Job: join the horn on a rover's suspension arm to the end of a cross bar, so that one moves the other. Two go in each rover, 100 a year.

Take the horn's pin as datum. It lies across the rover; the horn's eye is 8 mm round, 4 mm thick and bored 3.1 mm. The bar's pin stands upright 30 mm further back at the same height; the bar's end is 7 mm wide with a round tip, 4 mm thick and bored 3.3 mm. Both pins are M3 screws.

The link turns up to 24° about the horn's pin and 11° about the bar's. Because the bar's end moves on an arc, it also shifts up to 0.5 mm sideways on the horn. Because the horn's pin dips as it swings, the link also tilts up to 4° on the bar's end. It pushes or pulls with 8 N. Dry sand gets everywhere, and the van reaches 50 °C.

The two pins stand at right angles, so the link has a fork at each end, turned 90° to each other. Each fork is 5.2 mm wide inside, for 4 mm pieces. That leaves 0.6 mm either side, enough for the 0.5 mm shift at the horn and for the tilt at the bar, which takes 3.5 x sin 4° = 0.24 mm. Sand can fall through a 0.6 mm gap, but at the full shift one side of the horn has only 0.1 mm left, and a grain caught there makes the link drag until it is brushed out.

The throats reach 5 mm past the pins and clear the 4 mm radius of the horn's eye by 1 mm. Cheeks and jaws are 3 mm thick.

The screws are the pins and cut no clearance in the link: they form their own threads in 2.5 mm pilots drilled in line through both sides of each fork, so no nuts are needed.

Between the forks runs a 4 x 4 mm shank, at 8/16 = 0.5 MPa. It is PETG, printed lying down and solid so that the layers run along the pull. The forks need support in the print.

The part in build123d (millimetres):

```python
"""Link. Two forks at right angles: the horn's pin on y at the origin, the bar's pin on z at the far end."""

from build123d import *

DOWN = (Align.CENTER, Align.CENTER, Align.MAX)
BORE_LEAD_IN = 0.5
M3_PILOT = 2.5
BRIDGE_X = 30
EYE_D = 8
LINK_L, LINK_SHANK, FORK_GAP, CHEEK, JAW_W, FORK_THROAT, FORK_BACK = BRIDGE_X, 4, 5.2, 3, 7, 5, 7.2


def bore(d, deep):
    """A hole down from z = 0, with its lead-in."""
    with BuildPart() as hole:
        Cylinder(d / 2, deep, align=DOWN)
        Cone(d / 2, d / 2 + BORE_LEAD_IN, BORE_LEAD_IN, align=DOWN)
    return hole.part


with BuildPart() as link:
    Box(LINK_L, LINK_SHANK, LINK_SHANK, align=(Align.MIN, Align.CENTER, Align.CENTER))
    with BuildSketch(Plane.XZ):
        Circle(EYE_D / 2)
        Rectangle(FORK_BACK, LINK_SHANK, align=(Align.MIN, Align.CENTER))
    extrude(amount=FORK_GAP / 2 + CHEEK, both=True)
    Box(2 * FORK_THROAT, FORK_GAP, EYE_D, mode=Mode.SUBTRACT)
    with BuildSketch():
        with Locations((LINK_L, 0)):
            Circle(JAW_W / 2)
            Rectangle(FORK_BACK, JAW_W, align=(Align.MAX, Align.CENTER))
    extrude(amount=FORK_GAP / 2 + CHEEK, both=True)
    with Locations((LINK_L, 0, 0)):
        Box(2 * FORK_THROAT, JAW_W, FORK_GAP, mode=Mode.SUBTRACT)
    cheeks = link.edges().filter_by(GeomType.CIRCLE).filter_by(lambda edge: abs(edge.arc_center.Y) + abs(edge.arc_center.Z) < FORK_GAP / 2 + 1)
    chamfer(cheeks, BORE_LEAD_IN)  # the mouths of both forks
    with Locations(*[pin * Pos(0, 0, FORK_GAP / 2 + CHEEK) for pin in (Rot(90, 0, 0), Rot(-90, 0, 0), Pos(LINK_L, 0, 0))]):
        add(bore(M3_PILOT, FORK_GAP + 2 * CHEEK), mode=Mode.SUBTRACT)  # the screws form their threads in both cheeks and both jaws

result = link.part
```
